When a shrink wrapper's hood is shut, a gap remains under the rear part of its left side, and hot air would escape there. From the deck's top surface, the hood's sponge strip comes down to z 28.7; it is 16 mm wide, from x 52 to 68. The gap runs from y 470, where the outlet opening ends, to a rear sill whose front edge is at y 541. That sill's end is at x 52, its upright wall at y 562 and its top at z 29.5. The deck is solid to the left of x 56 and has M4 nuts at x 39, y 485 and 526. The sponge presses with about 20 N. Make 300 a year.

The part needs a foot on the deck, a wall and a ledge for the sponge, so I fold a Z from 1.5 mm low-carbon sheet. The foot points outward over the two nuts, where a screwdriver reaches it, and has 4.5 mm holes. The wall stands at x 50, on solid deck. The ledge runs inward to x 70, 2 mm past the strip. Only the outermost millimetre of the strip lies over the bend.

The ledge's top is at 29.5 mm, level with the rear sill, so the sponge is squeezed by 0.8 mm and passes from one to the other without a step. The Z is 70 mm long and ends 0.5 mm short of the rear sill's edge.

That would leave the rear sill's hollow end open. A tongue on the wall therefore runs on to y 562, beside the sill's end. It is lower than the wall, from 3.5 to 26 mm, so that it stays clear of the bends. It therefore shuts only four fifths of that end: slits of 3.5 mm below it and 2 mm above it, about 110 mm² in all, still let some hot air out. To shut them, the tongue must be made taller from y 542 on, from 0.5 to 27.5 mm, with a notch 1.5 mm wide between it and the end of each bend. That leaves 0.5 mm below and above it, about 25 mm² with the notches. The sill is powder coated.

CAD program (build123d, mm):

```python
"""Side sill. It shuts the chamber under the hood's left side, from the outlet opening to the rear sill."""

import math
from build123d import *

X, Y, Z = Vector(1, 0, 0), Vector(0, 1, 0), Vector(0, 0, 1)
CLEAR = {3: 3.4, 4: 4.5, 5: 5.5, 6: 6.6, 8: 9, 10: 11}
BODY_T = FLOOR_T = 1.5
OUTLET_Y = (62, 470)
SILL_Y = (541, 562, 582)
SILL_H = 29.5
SIDE_SILL_X, SIDE_SILL_Y = (30, 50, 70), (OUTLET_Y[1] + 0.5, SILL_Y[0] - 0.5)
SIDE_SILL_SCREWS = [(39, y) for y in (485, 526)]


def outline(*corners):
    """A closed outline through corners (u, v), or (u, v, radius) where it is rounded."""
    points = [Vector(*corner[:2]) for corner in corners]
    edges, ends = [], []
    for k, corner in enumerate(corners):
        here, radius = points[k], sum(corner[2:])
        back, on = (points[k - 1] - here).normalized(), (points[(k + 1) % len(points)] - here).normalized()
        half = math.radians(back.get_angle(on)) / 2
        ends.append([here + way * radius / math.tan(half) for way in (back, on)])
        if radius:
            crown = here + (back + on).normalized() * radius * (1 / math.sin(half) - 1)
            edges.append(Edge.make_three_point_arc(ends[k][0], crown, ends[k][1]))
    edges += [Edge.make_line(a[1], b[0]) for a, b in zip(ends, ends[1:] + ends[:1]) if (b[0] - a[1]).length > 1e-6]
    face = Face(Wire(edges))
    return face if face.normal_at().Z > 0 else -face


def folded(t, *corners):
    """The section of sheet that lies to the left of a line of corners. Bends have an inner radius of t, or the corner's third number."""
    points = [Vector(*corner[:2]) for corner in corners]
    lefts = [Z.cross(b - a).normalized() for a, b in zip(points, points[1:])]
    near, far = [], []
    for corner, here, before, after in zip(corners, points, lefts[:1] + lefts, lefts + lefts[-1:]):
        across = here + (before + after) * t / (1 + before.dot(after))
        inner, turn = sum(corner[2:]) or t, before.cross(after).Z
        radii = (0, 0) if abs(turn) < 1e-9 else (inner + t, inner) if turn > 0 else (inner, inner + t)
        near.append((here.X, here.Y, radii[0]))
        far.append((across.X, across.Y, radii[1]))
    return outline(*near, *reversed(far))


def panel(u0, u1, v0, v1, radius=0):
    """A rectangle between limits."""
    return outline((u0, v0, radius), (u1, v0, radius), (u1, v1, radius), (u0, v1, radius))


def datum(origin):
    """Takes features in the machine's coordinates to a piece whose own origin lies there."""
    return Locations(-Vector(origin))


def prism(sketch, axis, start, end, mode=Mode.ADD):
    plane = Plane.YZ if axis == X else Plane.XZ if axis == Y else Plane.XY
    low, high = sorted((start, end))
    add(extrude(Pos(axis * low) * plane.location * sketch, high - low, dir=axis, mode=Mode.PRIVATE), mode=mode)


def block(x0, x1, y0, y1, z0, z1, mode=Mode.ADD):
    prism(panel(x0, x1, y0, y1), Z, z0, z1, mode)


def rounds(d, axis, start, end, centres=((0, 0),), mode=Mode.ADD):
    with BuildSketch() as circles:
        with Locations(*centres):
            Circle(d / 2)
    prism(circles.sketch, axis, start, end, mode)


def holes(d, axis, start, end, centres=((0, 0),)):
    rounds(d, axis, start, end, centres, Mode.SUBTRACT)


t, (foot, web, lip), (front, rear) = BODY_T, SIDE_SILL_X, SIDE_SILL_Y
with BuildPart() as p, datum((web, front, 0)):
    prism(folded(t, (lip, SILL_H), (web, SILL_H), (web, t), (foot, t)), Y, front, rear)
    block(web, web + t, rear, SILL_Y[1], 2 * t + 0.5, SILL_H - 2 * t - 0.5)
    holes(CLEAR[4], Z, 0, t, SIDE_SILL_SCREWS)

result = p.part
```
